This ring joins a robot's last joint to its tool flange, passes wires through its middle, carries up to 34 N m of drive torque and must keep out splashes; 1,500 are needed a year. From its seating face as datum, the joint above brings a 71.9 mm spigot 5.5 mm deep, an O-ring on a 52.5 mm circle, ten M3 screws on a 62 mm circle at 30° steps (none at 0° and 180°) reaching 6.2 mm down, and a radial 3 mm locating shoulder at 0°, 3 mm up; the bench fixture's zeroing key needs a seat 5 x 4.5 x 1.5 mm at 180° on the 62 mm circle. The flange below is 77 mm across, with a 72 mm register from 4.5 to 7.5 mm down, a 55 mm bore with a 1 mm O-ring in its chamfered edge, twelve M2 threads on 62 mm at 15° plus 30° steps, and a 2 mm dowel at 0° on the same circle, 3.5 mm proud.

Two screw patterns share one 62 mm circle, so I interleave them: M3 threads for the joint, M2 clearance holes for the flange. The M2 heads are countersunk because the joint seats on that face.

The ring is turned from 6061 tube, drilled, tapped, milled for the key's seat and anodised. Its floor is 7.5 mm thick, which takes the M3 screws' full 6.2 mm. A 72 mm register receives the joint, and a 71.9 mm spigot enters the flange. Below it a 54.8 mm neck, 1.4 mm long, backs the O-ring in the flange's chamfer. The 46 mm bore leaves a flat face under the joint's O-ring.

At 650 N each, the M2 screws hold 12 × 650 × 0.12 × 0.031 = 29 N m by friction. At the 34 N m peak the dowel takes the rest, about 160 N. Its hole is 2.1 mm, so the ring can shift slightly first.

The model, in build123d:

```python
"""Tool ring. Z points up to the joint, and the seating face lies at Z = -60."""

import math
from types import SimpleNamespace
from build123d import *

SHOULDER_OFFSET = 140.5
WRIST_OFFSET = 102.5
PITCH = {2: 0.4, 2.5: 0.45, 3: 0.5, 4: 0.7, 6: 1, 8: 1.25}
CLEAR = {2: 2.4, 2.5: 2.9, 3: 3.4, 4: 4.5, 8: 9}
COUNTERSINK = 2.2
REGISTER_PLAY = 0.1  # off an anodised spigot that goes in by hand
LEAD = 0.5  # lead-in chamfer
BREAK = 0.3
FLANGE_LIP = 1
FLANGE_LEDGE = 0.7
LOCATING_INSET = 2.5
LOCATING_HOLE = 3.1
KEYWAY = 3.2
KEYWAY_DEPTH = 1.5
KEY_SEAT = (5, 4.5)
BAND_SEAT = 1.2
SLIDER_WALL = 1.2
SLEEVE_HEAD = 2
SLEEVE_SHANK = 1.6
SLEEVE_WALL = 1
CAP_STANDOFF = 30
TIE_POST_INSET = 3
TIE_POST_ASIDE = 3
DOWEL_GRIP = 3.5
DOWEL_SLIP = 2.1
BEARING_WIDTH, BEARING_SECTION, SEAL_WIDTH = 7, 6, 4  # 68 series
PLATE_DEPTH = 13
PLATE_PILOT = 6
PLATE_LIP = 3
LUG_THICKNESS = 6
PRESSURE_PLATE = 0.76
FRICTION_WASHER = 0.6
WHEEL_THICKNESS = 1.8
BRAKE_STROKE = 3
PIN_CLEAR = 0.8
BRAKE_SPRINGS = 3
CARRIER_SPIGOT = 1.5
FLANGE_PILOT = 3.5
CAM_HUB = 4.5
SOLENOID = (13, 18, 16)
SOLENOID_GAP = 0.2
ENCODER_WIDTH = 4.5
ENCODER_HUB = 2.7
ENCODER_GAP = 0.5
RING_GAP = 1.21
READER = (8, 16, 4.5)
READER_EDGE = 2.5
LARGE = SimpleNamespace(
    name="Large", offset=SHOULDER_OFFSET, rated=83, peak=207, speed=150, ratio=121,
    barrel=120, land=118, front=-64, port=67.5, rim=48, blend=2.5, crease=(-35, -62.3, -57),  # crease: at the sides, under the port, opposite
    top=81, cap_wall=2.5, cap_edge=8, bead=7, cap_circle=92, board=106, board_circle=88, standoff=22,  # the motor's socket hangs over the solenoid
    register=113, register_depth=5.5, circle=100, places=16, screw=4, screw_length=16, washer=(8, 0.8), gap=6.5, keyhole=8.6, twist=8, face_ring=88,
    pockets=(16, 19, 42, 46, 55.5), rib=3, boss=7, pocket_corner=2, channel=13, channel_floor=52, window=(20, 38, 33),
    gear=110, gear_length=24.5, gear_circle=102, gear_screws=12, gear_screw_length=40, gear_pilot=86, gear_ring=92, spline=63, clamp=6, output_seal=92,
    output=85, output_circle=77, output_pairs=8, output_split=90 / 8, output_screw_length=14, cam_screw=2.5, cam_screws=6, cam_hub=30, inner_seal=37,
    carrier=95, carrier_flange=5.5, shoulder=6.5, plate=108, plate_top=41, plate_screw=3, lead_slot=(18, 8),
    stator=85, stack=23, winding=5.5, stator_rim=2.2, stator_bore=63, rotor_bore=51, stack_front=-6,
    journal=30, track=28, shaft_seal=35, shaft_bore=17, tail=25, flats=24, circlip=(23.9, 1.2, 3, 4.4), wheel=46, tooth=5, encoder=36,
    bore_ring=(42.8, 1.5, 2.3), shaft_ring=(29.2, 1.5, 2.3),  # flat snap rings of the fixed bearing: groove, thickness, width
    preload=(35, 41.6, 0.5), preload_free=4, preload_fitted=2, preload_force=75,  # wave spring of the floating bearing: bore, outside, strip
    wave=(26, 35, 0.3), wave_free=2.8, wave_fitted=1, wave_force=45, shim=(25, 35, 0.5),  # nested brake springs, and their DIN 988 shim; the wheel slips at 1.54 N m
    tube=16, tube_bore=12, tube_bearing=(15, 21, 4), ring_seat=14, hub=40, hub_circle=32, bundle=3.8, inlet=28, outlet=38, inlet_net="+48V",
    sockets=dict(J3=(40, 338), J4=(30, 312), J5=(33, 228), J6=(32, 165), J7=(33, 78), J8=(27, 50), J9=(28, 200)))  # radius and angle on the board
SMALL = SimpleNamespace(
    name="Small", offset=WRIST_OFFSET, rated=9.6, peak=34, speed=180, ratio=101,
    barrel=79, land=77, front=-45, port=48, rim=33, blend=2.5, crease=(-25, -42.5, -38),
    top=64, cap_wall=2.2, cap_edge=2.8, bead=5, cap_circle=58, board=69, board_circle=55, standoff=20,
    register=72, register_depth=5.5, circle=62, places=12, screw=3, screw_length=14, washer=(6, 0.6), gap=6, keyhole=6.9, twist=10, face_ring=52.5,
    pockets=(10.5, 12.5, 24.5, 27.3, 34.5), rib=2, boss=6, pocket_corner=1.5, channel=9, channel_floor=33.5, window=(13, 24.2, 17),
    gear=70, gear_length=16, gear_circle=64, gear_screws=8, gear_screw_length=30, gear_pilot=51, gear_ring=56, spline=35, clamp=6, output_seal=56,
    output=50, output_circle=44, output_pairs=4, output_split=15, output_screw_length=14, cam_screw=2, cam_screws=4, cam_hub=22, inner_seal=28,
    carrier=59, carrier_flange=4.5, shoulder=6, plate=70, plate_top=27, plate_screw=2.5, lead_slot=(13, 6),
    stator=50, stack=14, winding=4, stator_rim=1.6, stator_bore=35, rotor_bore=26, stack_front=-7,
    journal=20, track=19, shaft_seal=27, shaft_bore=11, tail=17, flats=16, circlip=(16.2, 1, 2.3, 3.8), wheel=30, tooth=3.5, encoder=24,
    bore_ring=(32.6, 1.2, 1.75), shaft_ring=(19.4, 1.2, 1.75),
    preload=(26.4, 31.6, 0.4), preload_free=3, preload_fitted=1.6, preload_force=50,
    wave=(17.4, 24, 0.15), wave_free=2.4, wave_fitted=0.9, wave_force=11, shim=(17, 24, 1),  # the wheel slips at 0.24 N m
    tube=10, tube_bore=7, tube_bearing=(9, 14, 4.5), ring_seat=8.5, hub=28, hub_circle=20, bundle=2.8, inlet=14, outlet=27, inlet_net="+48V_IN",
    sockets=dict(J3=(26, 338), J4=(27, 318), J5=(21, 228), J6=(19, 165), J7=(18.5, 72), J8=(18, 32), J9=(17.5, 197)))
for m in (LARGE, SMALL):  # stations along the axis, from the output to the cap
    m.floor = m.port - m.register_depth
    m.mate = m.port - m.offset
    m.face = m.mate - m.register_depth
    m.lip = m.mate + FLANGE_LIP
    m.back = m.lip + FLANGE_LEDGE
    m.ring = m.lip + m.gap
    m.out = m.ring - 1
    m.pilot_end = m.out + FLANGE_PILOT
    m.hub_end = m.pilot_end - SEAL_WIDTH - BREAK
    m.cam = m.out + CAM_HUB
    m.nose = m.cam + 4
    m.gear_front = m.ring + m.clamp
    m.gear_back = m.gear_front + m.gear_length
    m.carrier_front = m.gear_back - CARRIER_SPIGOT
    m.seat = m.gear_back + m.carrier_flange
    m.room = m.seat + m.shoulder
    m.seal_front = m.carrier_front + 1
    m.preload_floor = m.seal_front + SEAL_WIDTH + 0.5
    m.front_bearing = m.preload_floor + m.preload_fitted
    m.motor_floor = m.front_bearing + BEARING_WIDTH
    m.winding_top = m.stack_front + m.stack + m.winding
    m.plate_front = m.plate_top - PLATE_DEPTH
    m.plate_lip = m.plate_top - PLATE_LIP
    m.rear_bearing = m.plate_lip - BEARING_WIDTH
    m.carrier_end = m.plate_front + PLATE_PILOT
    m.brake_seat = m.plate_top
    m.wheel_front = m.brake_seat + PRESSURE_PLATE + FRICTION_WASHER
    m.wheel_back = m.wheel_front + WHEEL_THICKNESS
    m.wheel_root = m.wheel - 2 * BRAKE_STROKE
    m.pin_z = m.wheel_front + WHEEL_THICKNESS / 2
    m.solenoid_floor = m.pin_z - SOLENOID[2] / 2 - SOLENOID_GAP
    m.wave_seat = m.wheel_back + FRICTION_WASHER + PRESSURE_PLATE
    m.shim_seat = m.wave_seat + m.wave_fitted + (BRAKE_SPRINGS - 1) * m.wave[2]
    m.clip = m.shim_seat + m.shim[2]
    m.motor_ring = m.clip + m.circlip[1]
    m.clip_groove = (m.clip - 0.1, m.motor_ring)
    m.bore_groove = (m.rear_bearing - m.bore_ring[1] - 0.05, m.rear_bearing + 0.05)
    m.shaft_groove = (m.plate_lip - 0.05, m.plate_lip + m.shaft_ring[1] + 0.05)
    m.lug_top = m.motor_ring + (ENCODER_HUB + ENCODER_WIDTH - READER[2]) / 2  # a reader's middle faces the middle of its magnet rim
    m.lug_height = m.lug_top - m.plate_top
    m.shaft_end = m.motor_ring + ENCODER_WIDTH
    m.tail_bearing = m.shaft_end - m.tube_bearing[2]
    m.output_ring = m.shaft_end + RING_GAP
    m.tube_start = m.face + SLEEVE_HEAD + SLEEVE_SHANK + 0.4
    m.tube_end = m.output_ring + ENCODER_WIDTH
    m.board_z = m.plate_top + m.standoff
    m.cap_seat = m.plate_top + CAP_STANDOFF
    m.ledge = m.land - 2 * (BAND_SEAT + SLIDER_WALL)
    m.bearing = m.journal + 2 * BEARING_SECTION
    m.motor_bearing = (m.journal, m.bearing, BEARING_WIDTH)
    m.hub_boss = m.tube + 4
    m.neck = m.bundle + 2 * SLEEVE_WALL
    m.lead_radius = (m.stator + m.stator_bore) / 4 - 0.75
    m.plate_circle = (m.carrier + m.stator) / 2
    m.reader_radius = m.encoder / 2 + ENCODER_GAP
    m.post_radius = m.wheel / 2 + 3.5
    m.reader_back = m.post_radius + READER_EDGE
    m.lug_inside = m.wheel / 2 + PIN_CLEAR
    m.lug_outside = m.lug_inside + LUG_THICKNESS
    m.brake_radius = m.lug_outside + SOLENOID_GAP
    m.flat = m.carrier / 2 + 0.5  # rear plate and board leave the wires a way past
    m.tie_post = (m.flat - TIE_POST_INSET, TIE_POST_ASIDE)
    m.thread = m.screw_length - m.washer[1] - (m.back - m.face) + 1.5 * PITCH[m.screw] + 0.15
TOOL_SEAM = SMALL.mate - 10
TOOL_SPIGOT_DEPTH = 3
TOOL_RING_BORE = 46
TOOL_RING_CIRCLE = 62
TOOL_SEAM_BEVEL = 0.5
TOOL_ROOM = 55
TOOL_RING_NECK = 1.4
TOOL_SEAT = TOOL_SEAM - TOOL_SPIGOT_DEPTH
DOWN = (Align.CENTER, Align.CENTER, Align.MAX)


def polar(radius, angle):
    return radius * math.cos(math.radians(angle)), radius * math.sin(math.radians(angle))


def on_circle(diameter, angles):
    return [polar(diameter / 2, a) for a in angles]


def spaced(count, start=0.0):
    return [start + k * 360 / count for k in range(count)]


def on_top(points, z):
    return [Pos(x, y, z) for x, y in points]


def underneath(points, z):
    return [Pos(x, y, z) * Rot(180, 0, 0) for x, y in points]


def radial(radius, z, angle=0):
    return Rot(0, 0, angle) * Pos(radius, 0, z) * Rot(0, 90, 0)


def corners(profile):
    """A profile of (diameter, z) or (diameter, z, chamfer) as plain (radius, z) points."""
    points, out = [Vector(p[0] / 2, p[1]) for p in profile], []
    for k, p in enumerate(profile):
        beside = (points[k - 1], points[(k + 1) % len(points)])
        out += [points[k] + (q - points[k]).normalized() * p[2] for q in beside] if len(p) > 2 else [points[k]]
    return [(p.X, p.Y) for p in out]


def turned(profile, mode=Mode.ADD):
    """Revolves a profile about Z."""
    with BuildSketch(Plane.XZ) as section:
        Polygon(*corners(profile), align=None)
    revolve(section.sketch, Axis.Z, mode=mode)


def drilled(diameter, depth):
    Cylinder(diameter / 2, depth, align=DOWN, mode=Mode.SUBTRACT)


def countersunk(size, depth):
    Cone(0, COUNTERSINK * size / 2, COUNTERSINK * size / 2, align=DOWN, mode=Mode.SUBTRACT)
    drilled(CLEAR[size], depth)


def coupling_angles(m):
    """Even steps, less those at 0° and 180°."""
    return [a for a in spaced(m.places) if a % 180]


def coupling_holes(m):
    return on_circle(m.circle, coupling_angles(m))


TOOL_RING_HOLES = on_circle(TOOL_RING_CIRCLE, spaced(12, 15))
TOOL_RING_DOWEL = on_circle(TOOL_RING_CIRCLE, [0])


def locating_frame(m):
    """The locating screw's seat, from the seating face."""
    return radial(m.land / 2, m.register_depth - LOCATING_INSET)


def cut_key_seat(m, at):
    with BuildSketch(Plane(at)) as seat:
        with Locations((-m.circle / 2, 0)):
            RectangleRounded(*KEY_SEAT, KEYWAY / 2)
    extrude(seat.sketch, -KEYWAY_DEPTH, mode=Mode.SUBTRACT)


def tool_ring_profile():
    m, spigot, neck, foot = SMALL, SMALL.register - REGISTER_PLAY, TOOL_ROOM - 2 * REGISTER_PLAY, TOOL_SEAT - TOOL_RING_NECK
    return [(TOOL_RING_BORE, foot, LEAD), (neck, foot, BREAK), (neck, TOOL_SEAT), (spigot, TOOL_SEAT, LEAD), (spigot, TOOL_SEAM + 0.15), (m.land, TOOL_SEAM + 0.15, TOOL_SEAM_BEVEL),
            (m.land, m.mate, BREAK), (m.register, m.mate, LEAD), (m.register, m.face), (TOOL_RING_BORE, m.face, LEAD)]


m = SMALL
with BuildPart() as ring:
    turned(tool_ring_profile())
    with Locations(*on_top(coupling_holes(m), m.face)):
        drilled(m.screw, 10)
    with Locations(*on_top(TOOL_RING_HOLES, m.face)):
        countersunk(2, 10)
    with Locations(Pos(0, 0, m.face) * locating_frame(m)):
        drilled(LOCATING_HOLE, 4)
    with Locations(*underneath(TOOL_RING_DOWEL, TOOL_SEAT)):
        drilled(DOWEL_SLIP, DOWEL_GRIP + 1)
    cut_key_seat(m, Pos(0, 0, m.face))

result = ring.part
```
